Someone in a dinghy must be able to stop our boat with a slap, so the small stop switch gets a long bar over it. It must read as an emergency stop at a glance. Fifty a year, out in rain and sun.

Datum: middle of the bar's underside, switch released.
- The switch's 8 mm plunger reaches 6 mm up into the bar. It moves 3 mm in and locks; pulling the bar releases it. Force is about 8 N.
- The guard's opening is 86.8 × 20.8 mm with 5.4 mm corners; its face is 4 mm above the datum. A notch in the middle of each long side, 28 mm wide and 10 mm deep from that face, lets fingers grip the bar to pull it out.
- The case wall is 14 mm below.
- A 3 mm levelling wire turns on an axle under the bar's lower long edge. Its two inward tips lie 6 mm below the datum, from 26 mm out to each side, and wander between 1.2 and 2.1 mm above the bar's midline.

A slap at one end would tilt the bar on its plunger, so the levelling wire has to hold both ends. Two forks under the bar, 26 to 34 mm from the middle, take the wire's tips. Their 3.2 mm slots are open towards the axle, so the wire slides in from the side and can wander as it turns.

The forks are 10 mm deep. That leaves 4 mm to the case wall, and still 1 mm after the 3 mm stroke.

The bar is 86 × 20 × 9 mm, with 0.4 mm of play round it in the guard. It stands 5 mm proud when released and 2 mm when pushed, so a flat hand can drive it home. The upper edge is rounded to 2 mm. An 8.2 mm hole, 6 mm deep, is bonded to the plunger so that the bar can pull it out. Sintered PA12 forms bar and forks together, and red paint marks it.

The part in build123d (millimetres):

```python
"""Stop bar."""

from build123d import *

HANGING = (Align.CENTER, Align.CENTER, Align.MAX)
STOP_TRAVEL = 3
STOP_PROUD = 5
STOP_BAR = (86, 20, 9)
GUARD = (160, 36, 18)
STOP_SPARE = 1
WIRE_D = 3
WIRE_PLAY = 0.2
WIRE_TIP_Z = 8
FORK_X, FORK_Y, FORK_FLOOR_Y = (26, 34), (-2, 8), 3
STOP_BAR_Z = GUARD[2] - STOP_BAR[2] + STOP_PROUD

fork = STOP_BAR_Z - STOP_TRAVEL - STOP_SPARE
with BuildPart() as bar:
    with BuildSketch():
        RectangleRounded(*STOP_BAR[:2], 5)
    extrude(amount=STOP_BAR[2])
    fillet(bar.edges().group_by(Axis.Z)[-1], 2)
    Hole(4.1, 6)
    with Locations((0, sum(FORK_Y) / 2)):  # forks for the stabiliser's tips
        with GridLocations(sum(FORK_X), 0, 2, 1):
            Box(FORK_X[1] - FORK_X[0], FORK_Y[1] - FORK_Y[0], fork, align=HANGING)
    with BuildSketch(Plane.YZ):
        SlotCenterPoint((FORK_Y[0], WIRE_TIP_Z - STOP_BAR_Z), (FORK_FLOOR_Y, WIRE_TIP_Z - STOP_BAR_Z), WIRE_D + WIRE_PLAY)
    extrude(amount=FORK_X[1], both=True, mode=Mode.SUBTRACT)

result = bar.part
```
